Before a sample changer moves off, it must know whether its gripper holds a vial. This part turns the arrival of a vial's cap into a signal.

Datum: the pivot; u toward the incoming vial, v up, w along the pivot pin; mm.

- Pin: 2.4 across, from a shoulder at w = 2.2; a cover wall is at w = −4.8.
- Cap: 11 across, between v = −29 and −24; its leading edge comes to rest at u = 3.
- Light sensor: fork slot 3 wide, centred on w = 0, on a ray 51° above horizontal on the side away from the vial. Fork tips are 11 from the pivot, the slot's floor 16.
- Return spring: 2.2 bore, at v = 7.7, pushing from u = 8 toward a face at u = 1; 0.16 N at rest, 0.1 N/mm.
- Rest ledge: top at v = −0.95, from u = −4 to −7.
- A vial weighs 0.04 N and is pinched with about 1.3 N.
- 3,000 a year.

The feeler is a two-armed lever. Its toe waits at u = 8, so the cap pushes it back 5 mm. At 26 mm below the pivot that is about 11°.

A flag on the other side reaches 14.6 mm from the pivot, and its leading edge rests at 46°. The cap swings it to about 57°, well past the sensor's ray at 51°. The flag is 2 mm thick, with 0.5 mm free on each side in the slot.

The push on the vial must stay small. With the spring pressed 1.5 mm further, it gives 0.31 × 7.7 / 26 = 0.09 N at the toe, far below the jaws' pinch.

Acetal runs dry on the pin, in a 2.6 mm hole. The lever is moulded flat, parted in its middle plane, with a small pip that keeps the spring in place. Its hub extends toward the cover, which leaves 0.4 mm of end play in all and needs no clip.

The model, in CadQuery:

```python
"""Feeler. The pivot lies along x at y = -6, z = 31.5, and the vial comes from -y: u = -6 - y, v = z - 31.5, w = x."""

from math import cos, radians, sin
import cadquery as cq


def polar(r, *angles):
    return [(r * cos(radians(a)), r * sin(radians(a))) for a in angles]


HOOD_OUT = -6.3
HOOD_T = 1.5
FEELER_PIVOT = (-6, 31.5)
VIAL_SENSOR_ANGLE = 51
FEELER_SPRING_Y = (-14, -7)
FEELER_SPRING_Z = 39.2

y, z = FEELER_SPRING_Y[1], FEELER_SPRING_Z
flag = [(FEELER_PIVOT[0] + u, FEELER_PIVOT[1] + v) for u, v in polar(14.6, VIAL_SENSOR_ANGLE - 20, VIAL_SENSOR_ANGLE - 5)]

hub = cq.Workplane("YZ").moveTo(*FEELER_PIVOT).circle(5.4 / 2).extrude(2, both=True)
leg = (
    cq.Workplane("YZ")
    .polyline([(-7.3, 31), (-7.3, 24), (-12.3, 14), (-12.3, 7.6), (-14, 6), (-14, 4.2), (-10.3, 4.2), (-10.3, 13.5), (-4.8, 24), (-4.8, 31)])
    .close()
    .extrude(2, both=True)
)

# flag, spring arm and pip
flag_plate = cq.Workplane("YZ").polyline([(-6, 30.5), (1, 30.5), *flag, FEELER_PIVOT]).close().extrude(1, both=True)
spring_arm = (
    cq.Workplane("XY")
    .box(2, 2, z + 1.5 - FEELER_PIVOT[1], centered=(True, False, False))
    .translate((0, y, FEELER_PIVOT[1]))
)
pip = cq.Workplane("XY").box(1.3, 1.3, 1.3).translate((0, y - 0.65, z))

axle = (
    cq.Workplane("YZ", origin=(HOOD_OUT + HOOD_T + 0.2, 0, 0))
    .moveTo(*FEELER_PIVOT)
    .circle(4.8 / 2)
    .extrude(-2 - (HOOD_OUT + HOOD_T + 0.2))
)
bore = (
    cq.Workplane("YZ", origin=(HOOD_OUT, 0, 0))
    .moveTo(*FEELER_PIVOT)
    .circle(2.6 / 2)
    .extrude(2 - HOOD_OUT)
)

result = hub.union(leg).union(flag_plate).union(spring_arm).union(pip).union(axle).cut(bore)
```
